A folding propeller has its blades between a lower seat and a top plate. The same small part is wanted at two places: as the pivot of each blade, and as a post that spaces the plates and stops a blade that swings too far.

- At the pivot it stands in a blade sleeve of 8.1 mm bore and 10 mm length, with a 0.5 mm thrust washer on each side and a wave washer that works at 0.9 mm height.
- An M5 screw goes through it at the pivots, an M4 screw at the posts. Both clamp the plates on it.
- The blade must still turn when the screw is tight.
- A blade pulls 3.6 kN sideways at 5,000 rpm.
- Crop chemicals and daily rinsing; no lubrication.
- Each drone has eight pivots and eight posts: 4,800 a year.

The bush has to take the screw's clamping force so that the blade doesn't. Its length is therefore the whole stack: 10 + 2 x 0.5 + 0.9 = 11.9 mm. The wave washer then sets the blade's friction, however tight the screw is.

I turn it from 303 stainless, which resists the chemicals and machines easily. The outside is 7.9 mm, with 0.2 mm play in the sleeve. The 5.1 mm bore guides the M5 screw closely and also passes the M4.

Under 3.6 kN the pressure on the sleeve is 3,600 / (7.9 x 10) = 46 MPa. If the bush alone bent between the plates, it would see about 155 MPa; the screw inside helps it.

The outer edges have 0.3 mm chamfers, so it slides into the sleeve without scraping. One length and bore for both places means one part to stock.

The part in FreeCAD (millimetres):

```python
"""Blade bush. A blade's pivot, and the post that spaces the plates and stops the blades."""

import FreeCAD as App
import Part
from FreeCAD import Vector

SMALL_EDGE = 0.3
BUSH_D, BUSH_BORE, BUSH_PLAY = 8, 5.1, 0.1
EYE_BOSS = 22
EYE_H = 10
BLADE_WASHER, WAVE_GAP = (EYE_BOSS, 8.2, 0.5), 0.9  # the wave washer is DIN 137 A, 0.5 thick
BUSH_H = EYE_H + 2 * BLADE_WASHER[2] + WAVE_GAP
Z = Vector(0, 0, 1)


def boss(d, at, along, length):
    """A round boss from a point along a direction."""
    return Part.makeCylinder(d / 2, length, at, along)


part = boss(BUSH_D - BUSH_PLAY, Vector(0, 0, 0), Z, BUSH_H)
part = part.makeChamfer(SMALL_EDGE, [e for e in part.Edges if isinstance(e.Curve, Part.Circle)])
part = part.cut(boss(BUSH_BORE, Vector(0, 0, 0), Z, BUSH_H))

result = part
Part.show(result)
```
